In a hobbing machine's column, a worm wheel below the floor drives an upright shaft through a dog clutch that sits higher up, within reach of its lever. The wheel's carrier must bridge that distance. Heights are from the wheel's mid-plane.
- Upright shaft: steel, 39.98 mm, free to stand still while the wheel turns at up to 54 rpm.
- Wheel: 60 mm bore, 28 mm wide, keyway for a 10 × 8 mm key; fitted once, from below.
- Underneath, at −28, is a ball bearing's inner ring, 46.8 mm across.
- The column's underside is at 100, with a 72 mm hole.
- Clutch spool: three dogs of 54°, between radii of 25 and 34 mm. Engaged, its face is at 198 and its dogs reach down to 190.5.
- Load: 150 N m, 290 N m at starting. The worm also pushes the wheel up or down with as much as 450 N.
- Thirty are made each year, for oily surroundings.

The wheel has to stay level with its worm although 450 N may lift it. An 84 mm flange on the sleeve therefore runs just under the column, 0.06 mm below it. Around the 72 mm hole it has about 1,470 mm² to bear on, so the pressure is only 0.3 MPa. Downward, a 46 mm nose rests on the bearing's inner ring without touching the outer one.

Above the flange a 70 mm tube passes through the hole with 1 mm of clearance all round and brings the dogs up to 190 to 198. They span 54° each, and the 66° gaps let the spool drop in while the wheel turns.

The wheel goes on over the nose and is shrunk onto a 60.08 mm seat with a key, against the 70 mm shoulder.

CuAl10 lets the flange and the 40.06 mm bore run on iron and steel, and is strong enough for the dogs: 290 N m presses them to 49 MPa. The sleeve is 226 mm long, so it is bored from both ends and honed through to keep the bore straight.

The model, in OpenSCAD:

```openscad
// Long dog sleeve.

$fn = 192;

FEED_Z = 700;
WAY_Z = [765, 800];
FEED_WHEEL = [4, 32, 28, 128];
SHAFT_D = 40;
WHEEL_SEAT = [60.08, FEED_WHEEL[2] / 2];  // a feed worm wheel is shrunk on it
WHEEL_KEY = [10, 8, 5];  // DIN 6885: wide, high, deep in shaft
BEARING_6207 = [35, 72, 17];
DOG_H = 8;
DOG_ANGLE = 54;  // in gaps of 66 degrees, so that the dogs drop in as they pass
SLEEVE_DOGS = DOG_ANGLE + 0.2;  // the driving flanks meet
LONG_SLEEVE = 190;
RUN = 0.06;
UPRIGHT_FOOT = FEED_Z - 45;
eps = 0.01;

function polar(r, degrees) = [r * cos(degrees), r * sin(degrees)];

// Diameters [d, up to z] from start on, around a bore.
module stepped(start, steps, bore) {
    last = len(steps) - 1;
    rotate_extrude()
        polygon([
            [bore / 2, start],
            for (k = [0 : last], top = [0, 1])
                [steps[k][0] / 2, top == 1 ? steps[k][1] : k == 0 ? start : steps[k - 1][1]],
            [bore / 2, steps[last][1]]
        ]);
}

module key_seat(d, key, z, long) {
    wide = key[0];
    high = key[1];
    deep = key[2];
    translate([d / 2 - deep, 0, z])
        rotate([90, 0, 90])
            linear_extrude(high)
                hull()
                    for (side = [-1, 1])
                        translate([0, side * (long - wide) / 2])
                            circle(d = wide);
}

// Three clutch dogs.
module dogs(ends, start) {
    translate([0, 0, ends[0]])
        linear_extrude(ends[1] - ends[0])
            difference() {
                intersection() {
                    circle(34);
                    for (k = [0 : 2])
                        rotate(start + 120 * k)
                            polygon([[0, 0], polar(50, -DOG_ANGLE / 2), polar(50, DOG_ANGLE / 2)]);
                }
                circle(25);
            }
}

// Runs loose on its shaft, with the worm wheel shrunk on about z = 0.
module dog_sleeve(start, steps) {
    long = steps[len(steps) - 1][1];
    difference() {
        union() {
            stepped(start, steps, SHAFT_D + RUN);
            dogs([long - eps, long + DOG_H], SLEEVE_DOGS);
        }
        key_seat(WHEEL_SEAT[0], WHEEL_KEY, 0, 22);
    }
}

thrust = WAY_Z[1] - FEED_Z - RUN;  // a flange under the column takes the worm's lift

dog_sleeve(
    UPRIGHT_FOOT + BEARING_6207[2] - FEED_Z,
    [[46, -WHEEL_SEAT[1]], WHEEL_SEAT, [70, thrust - 8], [84, thrust], [70, LONG_SLEEVE]]
);
```
